Behind the keys of our miniature grand stands the fallboard: the name board with the rolled-back key cover above it. It is fixed, and it should hide the rough cross wall of the case from anyone looking over the keys.

Datum: x = 0 at the front face of the cross wall, positive towards the tail; z = 0 on top of the keyboard. The wall is 2 mm thick and its top is at z = 15. The cheeks on either side are 98 mm apart and reach z = 21. The black keys, 1 mm high, end at x = -5.2. Behind the wall a music shelf begins at x = 2.2, with its top at z = 18.4 in the middle.

Only dusting loads it. Sixty are needed each year, for indoor use.

Everything here runs straight from cheek to cheek, so one section, 97.2 mm long, does the whole job and leaves 0.4 mm of play at each end.

The name board is 2.5 mm thick and stands on the keyboard, 0.2 mm behind the black keys. A rounded lip, 4.2 mm high, projects 2.7 mm in front of it as the folded cover. At the top a rail reaches back over the cross wall and rests on it, and a heel 1.5 mm high below the rail meets the wall's front face. Those two faces set height and depth without a jig.

It is printed in resin, lying on its back, so that supports mark only its hidden back. The section has no closed hollow that could trap liquid resin.

CAD program (CadQuery, mm):

```python
"""Fallboard, where it stands in the case: the cross wall's front face is at x = 18.5 and the top of the keyboard at z = 12."""

import cadquery as cq

PLAY = 0.4
HALF_W = 54
SEAM_X = 20.5
CHEEK = 5
CROSS_T = 2
CROSS_H = 27
KEY_TOP = 12
BOARD_X, BOARD_T, BOARD_TOP = 13.5, 2.5, 28.4
LIP_X, LIP_Z, LIP_H, LIP_R = 10.8, 23.5, 4.2, 1.5
RAIL_X, RAIL_TOP, RAIL_R, RAIL_GAP = 15.5, 29.4, 0.8, 0.7
HEEL_H = 1.5  # seats the fallboard against the cross wall
BED_HALF = HALF_W - CHEEK
CROSS_X = SEAM_X - CROSS_T

# name board, rounded lip, top rail and heel
board = (
    cq.Workplane("XZ")
    .moveTo(BOARD_X, KEY_TOP)
    .rect(BOARD_T, BOARD_TOP - KEY_TOP, centered=False)
    .extrude(BED_HALF - PLAY, both=True)
)
lip = (
    cq.Workplane("XZ")
    .moveTo(LIP_X, LIP_Z)
    .rect(BOARD_X + BOARD_T - LIP_X, LIP_H, centered=False)
    .extrude(BED_HALF - PLAY, both=True)
    .edges("|Y and <X")
    .fillet(LIP_R)
)
rail = (
    cq.Workplane("XZ")
    .moveTo(RAIL_X, CROSS_H)
    .rect(SEAM_X - RAIL_GAP - RAIL_X, RAIL_TOP - CROSS_H, centered=False)
    .extrude(BED_HALF - PLAY, both=True)
    .edges("|Y and >Z")
    .fillet(RAIL_R)
)
heel = (
    cq.Workplane("XZ")
    .moveTo(BOARD_X, CROSS_H - HEEL_H)
    .rect(CROSS_X - BOARD_X, HEEL_H, centered=False)
    .extrude(BED_HALF - PLAY, both=True)
)

result = board.union(lip).union(rail).union(heel)
```
